Seven identical walls close the sides of a drone's octagonal hub against spray mist, which makes 1,680 a year. Each stands upright between two 3 mm plates that are 40 mm apart, and between two hinge blocks whose sides splay outward at 22.5 degrees to the wall's normal; with the wall's inner face 198 mm from the hub's axis, the blocks leave 116.4 mm there. Each plate offers two slots 2.2 mm wide and 24.6 mm long over their round ends, centred 32 mm either side of the wall's middle. The wall must stay put with no fasteners of its own once the plates are screwed together.

Trapped between two plates, the wall needs no screws, only tabs. I rout it from 2 mm phenolic laminate, which enters the 2.2 mm slots easily and doesn't mind the chemicals.

The body is 116 x 40 mm. That leaves 0.2 mm at each end on the inner face, where the gap between the blocks is narrowest, and its shoulders meet both plates. Four tabs, 20 mm wide, stand 3 mm proud and end flush with the plates' outer faces.

A round cutter can't leave a sharp inner corner, so the tabs have 1.2 mm radii at their roots, and the slots' straight part of 22.4 mm clears them. The same radius on the tips guides them in. The wall is symmetrical both ways, so it can't be fitted wrongly.

CAD program (FreeCAD, mm):

```python
"""Side wall, drawn lying flat: in the hub Y points up and Z outward, and z = 0 is the inner face."""

import FreeCAD as App
import Part
from FreeCAD import Vector

PLATE_T = 3
HUB_GAP = 40
WALL_T = 2
WALL_L = 116
TAB_AT = 32
TAB_W = 20
TAB_ROOT = 1.2

wall = Part.makeBox(WALL_L, HUB_GAP, WALL_T, Vector(-WALL_L / 2, -HUB_GAP / 2, 0))
tab_l = HUB_GAP + 2 * PLATE_T
tabs = [
    Part.makeBox(TAB_W, tab_l, WALL_T, Vector(x - TAB_W / 2, -tab_l / 2, 0))
    for x in (-TAB_AT, TAB_AT)
]
sheet = wall.multiFuse(tabs).removeSplitter()

# upright edges at the tabs' tips and roots
corners = [
    e for e in sheet.Edges
    if abs(e.CenterOfMass.z - WALL_T / 2) < 0.01 and abs(e.CenterOfMass.x) < WALL_L / 2 - 1
]
result = sheet.makeFillet(TAB_ROOT, corners)
Part.show(result)
```
